Each arm of a drone pulls out of its body by hand, and this piece is the arm's end of the joint. Datum is the mouth of the socket, whose bore is 54 mm and free for 45 mm. A 3 mm dowel, 8.6 mm inside, stands 1.25 mm into the bore and sets the angle; it must be found well before the electrical contacts meet. A threaded collar, M62 x 1.5, slips over this piece from the arm's side: it is 60.4 mm inside at the thread and 62.6 mm beyond it, and its lip of 56.3 mm bore presses from 3 mm outside the mouth. The arm is a thin aluminium tube of 50 mm, clocked by a 2.5 mm pin, for which it has 2.6 mm holes 13 mm inside the mouth, a quarter turn to either side of the dowel. At the inner end sits a contact carrier with a 47.9 mm skirt 6 mm deep, clocked by a 2.5 mm pin opposite the dowel. Full thrust bends the joint with 18 N m. Rain must stay out, by an O-ring of 51 x 1.5 mm. The yearly number is 1,200.

It is a thin sleeve that must run true inside and out, so I turn it from 6061 tube and mill the keyway. The outside is 53.92 mm, 0.08 mm under the bore, and 45 mm long. A waist of 53.2 mm leaves a land at each end. Their middles are 31 mm apart, so 18 N m presses them with about 580 N, and the sleeve slides without binding along its whole length.

A flange of 60 x 3 mm takes the collar's pull. The O-ring's groove lies next to it, 51.6 mm across, and squeezes the cord by a fifth. The metal is only 0.65 mm thick there, but the arm is glued through the bore over 49 mm and carries the bending past it.

The keyway is 3.1 mm wide, flares to 9 mm at the tip and ends short of the seal. An inner seat of 48 mm holds the contact carrier; two holes take pins for carrier and arm.

The part in CadQuery (millimetres):

```python
"""Arm spigot."""

import cadquery as cq

LEAD_IN = 0.5
PIN_PRESS = 0.02  # how much smaller than a dowel its hole is reamed
COLLAR_D = 69
NOSE_D, NOSE_TO = 56, 12
PLUG_D, PLUG_PLAY, PLUG_L = 54, 0.08, 45
FLANGE_D, FLANGE_T = 60, 3
ROOT_GLUE, SEAT_D, SEAT_L = 0.3, 48, 8
WAIST_D, WAIST_Z, WAIST_L = 53.2, -27, 18  # the spigot bears on two lands
GROOVE_W = 2.2
SEAL_Z = -3.3
SEAL_GROOVE_D = 51.6
KEY_Z = -8.6
KEY_L = 4
KEYWAY_W, KEYWAY_R, KEYWAY_MOUTH, KEYWAY_FLARE = 3.1, 25.6, 9, 7  # it ends short of the seal
INSERT_PIN_D = 2.5
INSERT_PIN_Z = 2.5
ROOT_PIN_Z = -13
ARM_D = 50


def turned(points):
    """A half section of (radius, z) points, revolved about z."""
    return cq.Workplane("XZ").polyline(points).close().revolve(360, (0, 0, 0), (0, 1, 0))


def groove(d, z, width):
    return turned([(d / 2, z - width / 2), (d, z - width / 2), (d, z + width / 2), (d / 2, z + width / 2)])


SPIGOT_PIN_Z = -PLUG_L + INSERT_PIN_Z
SPIGOT_R = (PLUG_D - PLUG_PLAY) / 2
SPIGOT_BORE_R = (ARM_D + ROOT_GLUE) / 2
SPIGOT_TIP_OUTSIDE = [(SPIGOT_R - 0.6, -PLUG_L), (SPIGOT_R, 1 - PLUG_L), (SPIGOT_R, 0), (FLANGE_D / 2, 0), (FLANGE_D / 2, FLANGE_T)]
SPIGOT_NOSE_OUTSIDE = [(NOSE_D / 2, FLANGE_T), (NOSE_D / 2, NOSE_TO - LEAD_IN), (NOSE_D / 2 - LEAD_IN, NOSE_TO)]
SPIGOT_NOSE_INSIDE = [(SPIGOT_BORE_R + LEAD_IN, NOSE_TO), (SPIGOT_BORE_R, NOSE_TO - LEAD_IN), (SPIGOT_BORE_R, SEAT_L - PLUG_L),
                      (SEAT_D / 2, SEAT_L - PLUG_L)]
SPIGOT_TIP_INSIDE = [(SEAT_D / 2, LEAD_IN - PLUG_L), (SEAT_D / 2 + LEAD_IN, -PLUG_L)]


def keyway():
    """With x along the spigot's axis. Its flared mouth runs out past the tip."""
    half, throat, end, run_out = KEYWAY_W / 2, KEYWAY_FLARE - PLUG_L, KEY_Z + LEAD_IN, -PLUG_L - KEYWAY_FLARE
    return (
        cq.Workplane(cq.Plane((KEYWAY_R, 0, 0), (0, 0, 1), (1, 0, 0)))
        .moveTo(end, half)
        .lineTo(throat, half)
        .lineTo(run_out, KEYWAY_MOUTH - half)
        .lineTo(run_out, half - KEYWAY_MOUTH)
        .lineTo(throat, -half)
        .lineTo(end, -half)
        .threePointArc((end + half, 0), (end, half))
        .close()
        .extrude(KEY_L)
    )


def pin_hole(plane, z, d):
    """From the axis out through one side, against the plane's normal."""
    return cq.Workplane(plane, origin=(0, 0, z)).circle((d - PIN_PRESS) / 2).extrude(-COLLAR_D)


result = (
    turned(SPIGOT_TIP_OUTSIDE + SPIGOT_NOSE_OUTSIDE + SPIGOT_NOSE_INSIDE + SPIGOT_TIP_INSIDE)
    .cut(groove(SEAL_GROOVE_D, SEAL_Z, GROOVE_W))
    .cut(groove(WAIST_D, WAIST_Z, WAIST_L))
    .cut(keyway())
    .cut(pin_hole("YZ", SPIGOT_PIN_Z, INSERT_PIN_D))
    .cut(pin_hole("XZ", ROOT_PIN_Z, INSERT_PIN_D))
)
```
